Inside a robot's forearm joint, a 35 mm torch cable and two flat motor cables share one passage. The torch cable slides and twists, so something that stands still has to keep it off the flat ones. That is this part.

Zero is the floor of a ring-shaped groove in the wire feeder's outlet: 20 mm deep, 36 mm inside and 39.8 mm outside. The passage round the part is 50 mm wide, and the flat cables are 3 mm thick. From 161 to 173 mm the passage has a centring land with a 40.3 mm bore. Over 130° the land is cut away to a diameter of 49.8 mm, and the flat cables pass there. Beyond that the forearm begins, and the cable leaves it at a slight angle. 100 a year.

Sliding against a cable sheath for years calls for a smooth, slippery wall, so this is a plain acetal tube. It is extruded, then faced to length and chamfered.

It measures 40 mm outside and 37 mm inside. The torch cable has 2 mm of play in it, and the flat cables get a 5 mm gap outside. The 1.5 mm wall also fits the feeder's groove: its outside is gripped by 0.2 mm, which holds the tube without screws, and its bore passes over the 36 mm core.

At 177 mm long, it reaches through the centring land, where it has 0.3 mm of play, and stands out 4 mm. The cable thus never touches the land's edge. The bore is chamfered at both ends, more at the forearm, where the cable bends away.

The part in FreeCAD (millimetres):

```python
"""J4 liner. Pressed into the collar of the feeder's socket and centred at its tip by the tube of J4. The flat cables lie between the two, and neither wall turns."""

import FreeCAD as App
import Part
from FreeCAD import Vector

WAVE_40_OUT = 66
J4_FLOOR = 160
J4_OUT_X = J4_FLOOR + WAVE_40_OUT
J4_HUB_FLOOR = 12
LINER_D = 40
LINER_BORE = 37
J4_TUBE_END = J4_OUT_X + J4_HUB_FLOOR + 3
FEEDER = (-152, 58, -112, 70, 126, 288)

LINER_X = (FEEDER[1] + 10, J4_TUBE_END + 4)

length = LINER_X[1] - LINER_X[0]
liner = Part.makeCylinder(LINER_D / 2, length)
liner = liner.cut(Part.makeCylinder(LINER_BORE / 2, length))

# Chamfers at the two mouths of the bore
liner = liner.cut(Part.makeCone(LINER_BORE / 2 + 0.5, LINER_BORE / 2, 0.5))
liner = liner.cut(Part.makeCone(LINER_BORE / 2, LINER_BORE / 2 + 1, 1, Vector(0, 0, length - 1)))

result = liner.removeSplitter()
Part.show(result)
```
